- Locks an adjustment on a drum pedal, by hand, with the player's drum key. Two per pedal, so 100,000 a year.
- The key fits square heads of 5.5 mm.
- Place 1: an M6 thread in an aluminium beater holder. The tip presses on a 6.35 mm round steel rod, whose surface lies 7.1 mm below the mouth of the hole.
- Place 2: an M6 thread in an aluminium rocker. The tip presses on a 7.7 mm round steel shaft, whose surface lies 7.9 mm below the mouth.
- Place 2 is the harder one: the shaft must not slip at 1.5 Nm.
- Loosened and tightened often, shaken at every stroke, touched by sweaty hands.

One bolt serves both places if its shank suits the deeper one. At 10 mm long, its tip lands with 2.1 mm still open under the collar in the rocker, and about 2.9 mm in the holder, so the collar never takes the clamping force.

The shaft is gripped between the tip and the far side of its bore. With friction of 0.15 on a radius of 3.85 mm, 1.5 Nm needs 1.3 kN. About 2 Nm on the key gives 2 / (0.2 × 0.006) = 1.7 kN. That is a modest margin, to be proved by test.

The bolt is cold headed from 23MnB4, which stands up to repeated tightening, with a rolled thread and zinc plating. The tip is a 4.6 mm flat with a chamfer that leads into the thread. The 5.5 mm square is 7 mm high, with its corners rounded off, and the 9 mm collar stops the key from sliding down.

The model, in OpenSCAD:

```openscad
// Key bolt.

$fn = 96;

KEY_L = 10;
KEY_COLLAR = [9, 3];  // diameter, height
KEY_SQUARE = 5.5;
KEY_H = 7;

eps = 0.01;

KEY_PROFILE = [
    [0, 0], [2.3, 0], [3, 0.7], [3, KEY_L],
    [KEY_COLLAR[0] / 2, KEY_L],
    [KEY_COLLAR[0] / 2, KEY_L + KEY_COLLAR[1]],
    [3.6, KEY_L + KEY_COLLAR[1]],
    [3.6, KEY_L + KEY_COLLAR[1] + KEY_H - 0.7],
    [2.7, KEY_L + KEY_COLLAR[1] + KEY_H],
    [0, KEY_L + KEY_COLLAR[1] + KEY_H]
];

// A round piece about z from its [radius, height] outline.
module turned(profile) {
    rotate_extrude()
        polygon(profile);
}

module bolt() {
    difference() {
        turned(KEY_PROFILE);
        translate([0, 0, KEY_L + KEY_COLLAR[1]])
            linear_extrude(KEY_H + eps)
                difference() {
                    circle(r = KEY_COLLAR[0]);
                    square(KEY_SQUARE, center = true);
                }
    }
}

bolt();
```
